- Presses both ends of an open toothed belt into a grooved jaw, so that the belt can pull a robot's trolley.
- Datum: the belt's centre line and the middle of the jaw, with x along the belt.
- The belt is 40 mm wide. Its smooth back faces this part; its teeth sit in the jaw above.
- The jaw is 140 x 68 mm. Six M6 screws come down through it at x = -48, 0 and 48, y = ±27, and reach 10.5 mm past the belt's back.
- Peak belt pull: 1,700 N, taken by the jaw's grooves.
- A guide block stands at y = 36 and a flange at y = -48. Below the belt's back 32 mm is free.
- Needed: 300 a year.

The jaw's grooves take the pull, so this plate only has to stop the teeth from climbing out. It must press evenly along both belt ends, and it must take the screws, since there is little room for loose nuts under the belt.

The plate matches the jaw at 140 x 68 mm, which leaves 2 mm to the guide block. It is 8 mm thick. All six M6 holes are tapped through, so each screw has 8 mm of thread and shows about 2.5 mm beyond it. Steel suits these threads better than aluminium, as they are undone whenever the belt is changed.

The screw rows run 27 mm from the centre line, which puts their threads 4 mm outside the belt's edges. The belt needs no holes, and its cords stay whole. The blank is laser-cut from S235, then drilled and tapped.

The part in CadQuery (millimetres):

```python
"""Clamp plate."""

import cadquery as cq

CLAMP_L = 140
CLAMP_W = 68
CLAMP_T = 8
CLAMP_SCREWS = [(x, y) for x in (-48, 0, 48) for y in (-27, 27)]

result = (
    cq.Workplane("XY")
    .rect(CLAMP_L, CLAMP_W)
    .extrude(CLAMP_T)
    .edges("|Z")
    .fillet(3)
    .cut(cq.Workplane("XY").pushPoints(CLAMP_SCREWS).circle(6 / 2).extrude(CLAMP_T))
)
```
